On the back of a mobile X-ray detector an electronics unit stands out through the rear panel. It needs a cover.

- Panel: flat aluminium, 3 thick, with an 84 x 144 opening.
- Unit: 80 x 140, centred in the opening, standing 28 proud of the panel's outer face. It draws up to 40 W and needs air.
- Fixing: four 5.5 holes in the panel at 98 x 186, centred on the opening. M5 x 10 screws come from inside, so none shows outside.
- The detector is moved about near patients: no sharp edges, and it must survive a knock.
- White, cleaned with a damp cloth.

One per system, 60 a year.

Sixty a year pays for no mould, so the cover is printed in ABS, lying on its outer face. The side walls then rise from the bed and the open side is on top, without support.

It is 116 x 204, enough to put the four screws outside the unit, and 52 deep. The outer wall is 4 thick and the side walls 3. That leaves 48 inside: 28 for the unit, 10 for a fan under the outer wall and 10 mm of air between the two, so a knock does not reach the unit.

The sides slope by 4°, the upright corners have a 12 mm radius and the outer edge a 4 mm chamfer, so nothing sharp faces a patient. Over a square inner corner that chamfer would leave the edge only 2 thick, just where a knock lands. So the inside of this edge has a 2 mm chamfer too, which brings it to 3.4.

The screws reach 7 mm past the panel. Bosses 13 across in the corners hold brass M5 inserts in 6 mm bores, 10 deep. Small vents are not enough for 40 W. Three 4 mm holes and a 6 x 24 slot in the outer wall would open 178 mm²; with half of that as inlet, 131 mm from the lowest to the highest and air 30 K warmer than the room, some 0.02 litres a second would pass, which carry off less than 1 W. Even the cover's larger slots would carry off only some 6 W without a fan.

So a 24 V fan of 40 x 40 x 10 sits under the outer wall, near the upper end, and blows out through slots 6 wide. Seven slots of 6 x 30 in the lower end wall let air in. The upper end wall stays closed, so that no water from the cloth runs in onto the unit. At 5 m³ an hour the air warms by 24 K; the slots then take some 15 Pa, which the fan must give. How warm the unit itself gets at 40 W still needs a test.

Four pins stand in the fan's corner holes, and silicone round its rim holds it, so no screw shows and a knife frees the fan when it wears out. Its lead runs in through the gap beside the unit. The unit's designer is asked for a 24 V outlet of 0.1 A behind the panel.

The part in CadQuery (millimetres), without the fan:

```python
"""Raised box. The centre of the panel's opening, on the panel's outer face, is at x = -38.04, y = 282, z = -346; the cover stands out from there toward -x."""

import cadquery as cq

WALL = 3  # of the sides
CASE_TOP = -72
CASE_H = 548
CASE_BACK = -35
PANEL_T = 3.04
FIELD_Z = CASE_TOP - CASE_H / 2
POD_AT, POD_W, POD_H, POD_DEPTH = (282, FIELD_Z), 116, 204, 52  # the raised box on the rear
FAN_AT, FAN_EYE, FAN_HUB = (POD_AT[0], POD_AT[1] + 70), 38, 20  # a fan 40 x 40 x 10 under the outer wall, with holes 32 apart
POD_SCREWS = (POD_H - 18, POD_W - 18, 2, 2)  # spacing and count along z and y

foot, (y, z) = CASE_BACK - PANEL_T, POD_AT
base = cq.Workplane("ZY", origin=(foot, y, z))  # x along z, y along y, drawn toward -x

box = (
    base.placeSketch(cq.Sketch().rect(POD_H, POD_W).vertices().fillet(12))
    .extrude(POD_DEPTH, taper=4)
    .faces("<X").edges().chamfer(4)
)

room = (
    base.placeSketch(cq.Sketch().rect(POD_H - 2 * WALL, POD_W - 2 * WALL).vertices().fillet(9))
    .extrude(POD_DEPTH - 4, taper=4)
    .faces("<X").edges().chamfer(2)  # keeps the outer edge 3.4 thick
)
bosses = base.rarray(*POD_SCREWS).circle(13 / 2).extrude(POD_DEPTH)
# pins for the fan's corner holes
pins = (
    cq.Workplane("ZY", origin=(foot - POD_DEPTH + 9, *FAN_AT))
    .rarray(32, 32, 2, 2).circle(3 / 2).extrude(9)
)
box = box.cut(room.cut(bosses).cut(pins))
box = box.cut(base.rarray(*POD_SCREWS).circle(6 / 2).extrude(10))

# the fan's outlet: slots 6 wide between bars of 3, which a disc over the fan's hub braces
fan = cq.Workplane("ZY", origin=(foot - POD_DEPTH + 5, *FAN_AT))
bars = fan.rarray(1, 9, 1, 5).rect(40, 3).extrude(6)
outlet = fan.circle(FAN_EYE / 2).circle(FAN_HUB / 2).extrude(6).cut(bars)
box = box.cut(outlet)

# the inlet slots in the lower end wall
inlet = (
    cq.Workplane("XY", origin=(foot - 25, y, z - POD_H / 2 - 1))
    .rarray(1, 11, 1, 7).rect(30, 6).extrude(9)
    .edges("|Z").fillet(2)
)
result = box.cut(inlet)
```
